This part joins the last drive of a robot arm to its tool housing; 200 a year. Heights count from the drive's output face toward the tool. The drive's flange is Ø53.95, with six M3 screws on Ø44 and a Ø3 dowel between two of them; its Ø26 hub rises to +5 mm, and cables pass its middle in a tube that ends at +6.5 mm. Behind it, the gear's fixed Ø70 ring begins at -10.5 mm, and a fixed Ø97 ring ends at -10.6 mm. The seam to it should be 0.6 mm, closed by a face lip seal of Ø94 outside, 3 mm wide, sunk 2.4 mm.

The tool housing sits at +2 mm: Ø97, bore Ø66, eight M2.5 screws on Ø90, and a Ø3 dowel on Ø80 that stands out 2.5 mm. A circuit board stands on three M2.5 pillars on Ø58, at +6 mm. The joint gives 28 N m at peak, and the tool pulls with 150 N, 39 mm from the output face. The seam must keep out splashes.

Everything here is concentric, so I turn the collar from 6061-T6 bar and drill its hole circles afterwards.

The drive's flange drops into a recess of Ø54, 2 mm deep, which centres it. The metal over it is 6 mm thick, twice the M3 thread. Six screws at 2 kN each and a friction of 0.15 hold 6 × 2,000 × 0.15 × 0.022 = 40 N m, more than the 28 N m peak.

A skirt reaches back to -10 mm and leaves the 0.6 mm seam. Its end has the seal's groove, Ø88 to Ø94 and 2.4 mm deep, with 1.5 mm of metal outside it. Inside, the skirt is hollowed to Ø76, which clears the gear and saves mass.

On the tool side a boss of Ø65.95 rises 4 mm into the housing's bore and carries the board's pillars. The housing's screws get threads 7 mm deep, and its dowel a hole of Ø3.1.

The part in CadQuery (millimetres):

```python
"""Tool collar. z runs toward the tool, and the drive's output face lies at z = 136."""

import cadquery as cq

LIP_WIDTH, LIP_DEPTH, LIP_LAND = 3, 2.4, 1.5  # the groove of a seam's lip seal, and the metal on each side of it
SLIP = 0.05
LEAD_IN = 0.5  # chamfer of bores and spigots
DOWEL_PLAY = 0.1
DOWEL_TIGHT = 0.03
NOSE_R = 48.5
COLLAR_Z = 126
HOUSING_Z = 138
COLLAR_FACE, COLLAR_HOLLOW, COLLAR_BOSS, TOOL_BORE = 136, 76, 142, 66
TOOL_M = 2.5
TOOL_SCREWS = 8
FLUTE_CIRCLE = 90
TOOL_BOARD_CIRCLE = 58
TOOL_DOWEL_CIRCLE = 80
TOOL_DOWEL_ANGLE = 225
TOOL_DOWEL_OUT = 2.5
PILOT = 2
DOWEL = 3
SPLINE_D = 50
OUT_PCD, OUT_M, OUT_N = 44, 3, 6
FLANGE_D = SPLINE_D + 4
MOUNT_T, MOUNT_BORE = 2 * OUT_M, OUT_PCD - 3 * OUT_M
PILLAR_START = 90
COLLAR_HOLE_DEPTH = 7


def rods(diameter, z0, z1, circle, count=1, start=0):
    """Cylinders from z0 to z1 on a hole circle, here for holes."""
    return (
        cq.Workplane("XY", origin=(0, 0, z0))
        .polarArray(circle / 2, start, 360, count)
        .circle(diameter / 2)
        .extrude(z1 - z0)
    )


def collar_section():
    """The half section of the collar, to revolve about z."""
    flange, hollow, rim, boss = FLANGE_D / 2, COLLAR_HOLLOW / 2, NOSE_R, (TOOL_BORE - SLIP) / 2
    pilot_z = COLLAR_FACE - PILOT
    return [
        (MOUNT_BORE / 2, COLLAR_FACE),
        (flange, COLLAR_FACE),
        (flange, pilot_z + LEAD_IN),
        (flange + LEAD_IN, pilot_z),
        (hollow, pilot_z),
        (hollow, COLLAR_Z),
        (rim - LEAD_IN, COLLAR_Z),
        (rim, COLLAR_Z + LEAD_IN),
        (rim, HOUSING_Z - LEAD_IN),
        (rim - LEAD_IN, HOUSING_Z),
        (boss, HOUSING_Z),
        (boss, COLLAR_BOSS - LEAD_IN),
        (boss - LEAD_IN, COLLAR_BOSS),
        (MOUNT_BORE / 2, COLLAR_BOSS),
    ]


# Inner and outer radius of the groove in the seam
lip_outer = NOSE_R - LIP_LAND
lip_inner = lip_outer - LIP_WIDTH
lip_groove = cq.Workplane("XY", origin=(0, 0, COLLAR_Z)).circle(lip_outer).circle(lip_inner).extrude(LIP_DEPTH)

# The drive's dowel stands at 0 degrees, between two screws.
collar = (
    cq.Workplane("XZ")
    .polyline(collar_section())
    .close()
    .revolve(360, (0, 0, 0), (0, 1, 0))
    .cut(rods(OUT_M, COLLAR_FACE, COLLAR_FACE + MOUNT_T, OUT_PCD, OUT_N, 180 / OUT_N))
    .cut(rods(DOWEL - DOWEL_TIGHT, COLLAR_FACE, COLLAR_FACE + MOUNT_T, OUT_PCD))
    .cut(rods(DOWEL + DOWEL_PLAY, HOUSING_Z - TOOL_DOWEL_OUT - 0.5, HOUSING_Z, TOOL_DOWEL_CIRCLE, 1, TOOL_DOWEL_ANGLE))
    .cut(rods(TOOL_M, COLLAR_Z, COLLAR_BOSS, TOOL_BOARD_CIRCLE, 3, PILLAR_START))
    .cut(rods(TOOL_M, HOUSING_Z - COLLAR_HOLE_DEPTH, HOUSING_Z, FLUTE_CIRCLE, TOOL_SCREWS, 180 / TOOL_SCREWS))
    .cut(lip_groove)
)

result = collar
```
